The back of a dispensing robot's base needs closing. The same part holds the rear connections and comes out with the electronics tray behind it.

Positions are (x from the middle, plus to the right as seen from the robot's front, height above the bench), in mm.

- Opening: 720 wide between columns, from 15 up to a skin at 101.5.
- Frame threads M4: (±110, 95.5), (±320, 95.5), (±350, 30).
- Tray nuts M4: 11 to each side of x = ±55 and ±165, height 41.
- Fan, 50 square: (0, 59), screws 40 × 40.
- Mains inlet: (280, 58), cut-out 27.5 × 31.5, screws 40 apart.
- Pendant socket: (80, 60), cut-out 19.5 × 11, screws 25 apart.
- M12 air fittings: (−295, 48), (−245, 44), (−215, 44).
- Earth stud, 4 mm: (225, 70).

The tray with its units weighs about 7 kg. Fingers must stay out of the fan. 200 a year.

Everything mounts on one plane, so the cover is a flat panel, laser-cut from 1.5 mm DC01 and powder-coated white. At 200 a year the laser cuts every opening without tooling.

It measures 719 × 86.1 mm. That leaves 0.5 mm to each column and 0.4 mm under the skin, so it comes straight out to the rear.

Six screws hold it to the frame. Eight more tie it to the tray's four tabs and stay in when the tray is drawn, so the cover serves as the tray's front and spreads the pull over its width.

The fan blows through seven slots, each 4 mm high with 2 mm webs. They are too narrow for a finger, and their lengths, 28 to 46 mm, follow the fan's round opening.

The M12 fittings get 12.3 mm holes. The earth stud has its own 4 mm hole in the sheet. It is pressed in before coating. Its thread and a 10 mm round about it on the inside are masked, so the earth wires meet bare metal and the coat can't cut the cover off from earth.

The model, in FreeCAD:

```python
"""Rear cover."""

import math
import FreeCAD as App
import Part
from FreeCAD import Vector

REAR = Vector(0, 1, 0)
SIDES = (-1, 1)
CLEAR = {3: 3.4, 4: 4.5, 5: 5.5, 6: 6.6, 8: 9}
PLAY = 0.4  # between the cover's top edge and the skin
DEPTH = 610
FOOT_H = 15
DECK_Z = 103
SKIN_T = 1.5
INNER = 360  # half the room between the columns
PLATE_T = 12
FACE_Z = DECK_Z - SKIN_T
UNDER_Z = FACE_Z - PLATE_T
BACK_Y = DEPTH - 2
CHEEK_T = 20
CHEEK_X = INNER - CHEEK_T / 2
REAR_SCREWS = [(x, UNDER_Z + PLATE_T / 2) for x in (-320, -110, 110, 320)] + [(s * CHEEK_X, 30) for s in SIDES]
Y_OFFSET = 165
TRAY_Z = 28
TRAY_TABS_X = (-Y_OFFSET, -55, 55, Y_OFFSET)
TRAY_TAB_SCREWS = [(x + dx, TRAY_Z + 13) for x in TRAY_TABS_X for dx in (-11, 11)]
CHANNELS_X = (-245, -215)  # the two air fittings at height 44
FAN_AT = (0, 59)
FAN_PITCH = 40
INLET_AT, INLET_CUT, INLET_PITCH = (280, 58), (27.5, 31.5), 40  # IEC 60320 C14
PENDANT_AT, PENDANT_CUT, PENDANT_PITCH = (80, 60), (19.5, 11), 25  # DE-9
EARTH_AT, AIR_IN_AT, THROTTLES_AT = (225, 70), (-295, 48), [(x, 44) for x in CHANNELS_X]


def grid(along, across):
    return [(a * along / 2, b * across / 2) for a in SIDES for b in SIDES]


def drilled(points, d):
    """Round holes through the sheet, at each (x, z)."""
    return [Part.makeCylinder(d / 2, SKIN_T, Vector(x, BACK_Y, z), REAR) for x, z in points]


def rounded(middle, w, h, r):
    """A round-cornered block as thick as the sheet."""
    x, z = middle
    block = Part.makeBox(w, SKIN_T, h, Vector(x - w / 2, BACK_Y, z - h / 2))
    corners = [e for e in block.Edges if e.BoundBox.YLength > SKIN_T / 2]
    return block.makeFillet(r, corners)


def slot(middle, w, h):
    """A level slot through the sheet, w long over its round ends."""
    x, z = middle
    r = h / 2
    a = w / 2 - r
    top_left, top_right = Vector(x - a, BACK_Y, z + r), Vector(x + a, BACK_Y, z + r)
    low_left, low_right = Vector(x - a, BACK_Y, z - r), Vector(x + a, BACK_Y, z - r)
    wire = Part.Wire([
        Part.LineSegment(top_left, top_right).toShape(),
        Part.Arc(top_right, Vector(x + w / 2, BACK_Y, z), low_right).toShape(),
        Part.LineSegment(low_right, low_left).toShape(),
        Part.Arc(low_left, Vector(x - w / 2, BACK_Y, z), top_left).toShape(),
    ])
    return Part.Face(wire).extrude(REAR * SKIN_T)


def about(middle, pitch):
    """Two screws side by side."""
    return [(middle[0] + s * pitch / 2, middle[1]) for s in SIDES]


FAN_SCREWS = [(FAN_AT[0] + x, FAN_AT[1] + z) for x, z in grid(FAN_PITCH, FAN_PITCH)]
SOCKET_SCREWS = about(INLET_AT, INLET_PITCH) + about(PENDANT_AT, PENDANT_PITCH)

top = FACE_Z - PLAY
cover = rounded((0, (FOOT_H + top) / 2), 2 * (INNER - 0.5), top - FOOT_H, 2)

openings = drilled(REAR_SCREWS + TRAY_TAB_SCREWS, CLEAR[4])
openings += drilled(FAN_SCREWS + SOCKET_SCREWS, CLEAR[3])
openings += drilled([AIR_IN_AT, *THROTTLES_AT], 12.3)
openings += drilled([EARTH_AT], 4)
for middle, size in ((INLET_AT, INLET_CUT), (PENDANT_AT, PENDANT_CUT)):
    openings.append(rounded(middle, *size, 1))
for k in range(-3, 4):  # fan grille
    openings.append(slot((FAN_AT[0], FAN_AT[1] + 6 * k), 2 * round(math.sqrt(23**2 - (6 * k) ** 2)), 4))

result = cover.cut(openings)
Part.show(result)
```
